- Floor between a wire drawing machine's drive space and the bays below. It catches spent chain oil and carries the spindle housing's pads.
- Datum: body's front left edge on the floor; x right, y back, z up, in mm.
- Steel walls enclose it at x 4 and 1341, y 12 and 716.
- Legs, rails and two cross bearers end at z 700 beneath it. The bearers are 40 wide, centred at x 235 and 833.
- Two pads, 135 x 370 and 18 thick, stand on it at x 222 to 357 and 711 to 846. They bear about 115 kg (estimate).
- Three V-belts pass through, centred at x 337, y 500. At this height they take up 138 in x and 34 in y.
- A kerb round the belts has inner faces at x 243 and 431, and y 477.
- Oil leaves through a nipple of 20 bore at x 930, y 120, to a bottle below.
- 40 machines a year, one each.

One flat plate does both jobs: it is a drip tray and it ties the frame together. It is laser cut from 5 mm S235, which can be welded to walls, legs, pads and kerb. At 1337 x 704 mm it fills the space between the walls, so welds along its edges make the tray tight without folded rims.

Each pad overlaps its bearer by 33 mm, and takes the housing's weight across to it.

The belts need an opening, and oil must not follow them. The slot is 160 x 44 mm, with 10 mm corners. That leaves 5 mm beside the outer belts and about 11 mm at each end. The slot also ends 1 mm behind the kerb's front strip, so the whole opening lies within the kerb.

The drain hole is 20 mm, equal to the nipple's bore, so no lip holds oil back at the hole. The plate has no fall, and a film of oil will stay on it.

CAD program (build123d, mm):

```python
"""Deck. x and y run from the body's front left edge; z = 0 is the deck's underside, 700 above the floor."""

from build123d import *

UP = (0, 0, 1)
RIGHT = (1, 0, 0)
BACK = (0, 1, 0)
BODY_L = 1345
BODY_D = 720
WALL = 12
SKIN = 4
REAR_Y = BODY_D - SKIN
DECK_T = 5
BELT_SLOT = (160, 44)
DECK_DRAIN = (930, 120)
CONE_X0 = 337
HUB_Y = (440, 480)
HUB_L = 40
DRAIN_D = 20


def at(point, z=UP, x=None):
    """A place: its origin, and the way its z points."""
    return Plane(point, x or (BACK if abs(z[0]) == 1 else RIGHT), z).location


def outline(points, plane=Plane.XY):
    """A closed outline; a third number rounds that corner, or chamfers it if it is negative."""
    with BuildSketch(plane) as sketch:
        with BuildLine():
            Polyline(*[p[:2] for p in points], close=True)
        make_face()
        for p in points:
            if len(p) > 2:
                (fillet if p[2] > 0 else chamfer)(sketch.vertices().sort_by_distance((p[0], p[1], 0))[0], abs(p[2]))
    return sketch.sketch


def oblong(u0, u1, v0, v1, plane=Plane.XY, radius=0):
    return outline([(u, v, radius) if radius else (u, v) for u, v in ((u0, v0), (u1, v0), (u1, v1), (u0, v1))], plane)


def centred(width, height, plane=Plane.XY, radius=0, centre=(0, 0)):
    return oblong(centre[0] - width / 2, centre[0] + width / 2, centre[1] - height / 2, centre[1] + height / 2, plane, radius)


def drill(points, way, d, depth):
    """Holes that start at the points and go that way. Tapped holes are drawn at the thread's size."""
    with Locations(*[at(p, way) for p in points]):
        Cylinder(d / 2, depth, align=(Align.CENTER, Align.CENTER, Align.MIN), mode=Mode.SUBTRACT)


def on_z(points, z=0):
    return [(p[0], p[1], z) for p in points]


with BuildPart() as deck:
    extrude(oblong(SKIN, BODY_L - SKIN, WALL, REAR_Y), DECK_T)
    extrude(centred(*BELT_SLOT, radius=10, centre=(CONE_X0, HUB_Y[1] + HUB_L / 2)), DECK_T, mode=Mode.SUBTRACT)
    drill(on_z([DECK_DRAIN]), UP, DRAIN_D, DECK_T)

result = deck.part
```
